Background: the castor beam of a robot rocks a few degrees on a journal held in a welded steel fork. The fork's width varies after welding and coating, and the beam must never be pinched by it.

Needs, measured forward from the inner face of the fork's rear leg:
- The front leg is 6 mm thick, its outer face nominally at 80, with a hole reamed to 20 H7. The journal goes in through it.
- Two lined bushes with a 20 mm bore turn on the journal between the legs, without grease.
- An M12 bolt passes through from behind. Its nut is in front, and must clamp the journal against the rear leg only.
- Load: 3 kN across, shared by both bushes, each 16.5 mm long.
- Water and road salt.
- 200 a year.

If the bolt squeezed both legs, the fork's error would go into the bushes. So the journal is a sleeve that passes right through the front leg and stands 2 mm proud: 80 + 2 = 82 mm long. The nut bears on the sleeve's end, and the front leg only guides it.

The outside is 19.97 mm, which slides in the reamed hole and runs free in the bushes. The bushes see 3,000 / (2 × 20 × 16.5) = 4.5 MPa. The 13 mm bore clears the bolt and leaves a wall of 3.5 mm for the clamping force.

Rust would wear the dry lining, and a coating would spoil the fit, so I turn it from stainless 303, which cuts cleanly; how it stands up to road salt is to be tested. One end has a 0.5 mm chamfer outside, to lead it through both bushes.

The model, in FreeCAD:

```python
"""Pivot sleeve."""

import FreeCAD as App
import Part
from FreeCAD import Vector

PIVOT_FORK = (100, 86)
PIVOT_PROUD = 2  # the sleeve stands so far out of the fork's front leg
PIVOT_D = 20
PIVOT_FIT = 0.03
PIVOT_BORE = 13
BRACKET_T = 6
LEAD_IN = 0.5


def sleeve(outer, inner, length):
    tube = Part.makeCylinder(outer / 2, length)
    return tube.cut(Part.makeCylinder(inner / 2, length))


PIVOT_SLEEVE = (PIVOT_D - PIVOT_FIT, PIVOT_BORE, PIVOT_FORK[1] - BRACKET_T + PIVOT_PROUD)


def make_pivot_sleeve():
    """The nut bears on z = 0, in front, and z runs back to the chamfered end, at the fork's rear leg.
    The bolt clamps it against that leg alone, as long as the fork is less than 2 mm too wide, and the beam's bushes turn on it."""
    outer, inner, length = PIVOT_SLEEVE
    journal = sleeve(outer, inner, length)
    rim = [
        e
        for e in journal.Edges
        if isinstance(e.Curve, Part.Circle)
        and abs(e.Curve.Center.z - length) < 1e-6
        and abs(e.Curve.Radius - outer / 2) < 1e-6
    ]
    return journal.makeChamfer(LEAD_IN, rim)


result = make_pivot_sleeve()
Part.show(result)
```
